A humanoid robot's torso turns on a hollow waist drive, and this part joins the drive's output to the column above while holding the output bearing's inner ring in place. Take the column's seating face as zero and measure downward: the inner ring (bore 35 mm) starts at 2.5 mm, the outer ring beside it must not be touched, a fixed nose with a 52 mm mouth surrounds the part from 1 to 2.5 mm, and the output gear's hub lies at 4.2 mm. The hub has six M4 threads at 30°, 90° and so on, two M2.5 threads at 120° and 300° and a 4 mm dowel at 180°, all on a 28 mm circle; a 15 mm cable tube passes the centre, and the column offers a 19 mm pilot bore with 1.5 mm of free depth. Peak torque is 59 N m, the M4 screws are tightened to 7 kN each, grease must stay inside, and 50 are needed a year.

The flange has to clamp the inner ring without bottoming on the gear. It is 4 mm thick below the seating face, so 0.2 mm stays open above the hub and the screw force goes through the ring. A 34.96 mm pilot enters the ring by 1.5 mm, and a 43 mm shoulder presses on it.

Outside that shoulder a 51.6 mm brim runs in the nose's mouth with 0.2 mm a side, a gap seal without friction. It stops 0.4 mm short of the outer ring.

Torque passes by friction: 6 × 7 kN × 0.15 × 14 mm = 88 N m, against 59. The dowel hole is reamed to 4.02 mm and fixes the angle. Two sunk M2.5 screws hold the bearing before the column goes on.

An 18.9 mm spigot, 1.5 mm high, centres the column. All these diameters share one axis, so the part is turned from aluminium 7075-T6 bar, then drilled and reamed.

The model, in OpenSCAD:

```openscad
// Waist output flange.

$fn = 192;

CLEAR = [[2, 2.4], [2.5, 2.9], [3, 3.4], [4, 4.5], [5, 5.5]];
SINK = [[2, 4.2], [2.5, 5.2], [3, 6], [4, 7.6], [5, 9.2]];
FIT = 0.1;
BOND = 0.04;
LEAD = 0.3;

drive_bore = 14;
drive_spigot = 19;
out_circle = 28;
out_bolt = 4;
dowel_d = 4;
dowel_angles = [180];
cap_bolt = 2.5;
roller = [35, 60, 10];

LIP = -2.5;
FLANGE_T = 4;
SPIGOT_H = 1.5;
FRONT_ANGLES = [30:60:330];
KEEP_ANGLES = [120, 300];
eps = 0.01;

// How far a shoulder reaches over a ring of the output bearing, in diameter.
lap = round((roller[1] - roller[0]) / 3);

bore = drive_bore + 1;
spigot = drive_spigot - FIT;
pilot = roller[0] - BOND;
shoulder = roller[0] + lap;
brim = roller[1] - lap - 0.4;

function point(c) = [c[0] / 2, c[1]];
function toward(a, b, d) = a + (b - a) / norm(b - a) * d;

module pattern(r, angles) {
    for (a = angles)
        rotate([0, 0, a]) translate([r, 0, 0]) children();
}

// A profile of (diameter, z) corners revolved about z; a third number chamfers that corner.
module turned(corners) {
    n = len(corners);
    rotate_extrude()
        polygon([
            for (i = [0:n - 1])
                let (c = corners[i],
                     here = point(c),
                     before = point(corners[(i + n - 1) % n]),
                     after = point(corners[(i + 1) % n]))
                each len(c) > 2
                    ? [toward(here, before, c[2]), toward(here, after, c[2])]
                    : [here]
        ]);
}

// What a plain hole takes out, from z = 0 down.
module hole(d, depth) {
    translate([0, 0, -depth - eps]) cylinder(d = d, h = depth + 2 * eps);
}

module sunk(m, depth, through) {
    translate([0, 0, -depth]) cylinder(d = lookup(m, SINK), h = depth + eps);
    hole(lookup(m, CLEAR), through);
}

difference() {
    turned([
        [bore, SPIGOT_H, LEAD],
        [spigot, SPIGOT_H, LEAD],
        [spigot, 0],
        [brim, 0, LEAD],
        [brim, LIP + 0.4],
        [shoulder, LIP + 0.4],
        [shoulder, LIP],
        [pilot, LIP],
        [pilot, -FLANGE_T, LEAD],
        [bore, -FLANGE_T, LEAD]
    ]);
    pattern(out_circle / 2, FRONT_ANGLES) hole(lookup(out_bolt, CLEAR), FLANGE_T);
    pattern(out_circle / 2, dowel_angles) hole(dowel_d + 0.02, FLANGE_T);
    pattern(out_circle / 2, KEEP_ANGLES) sunk(cap_bolt, cap_bolt + 0.2, FLANGE_T);
}
```
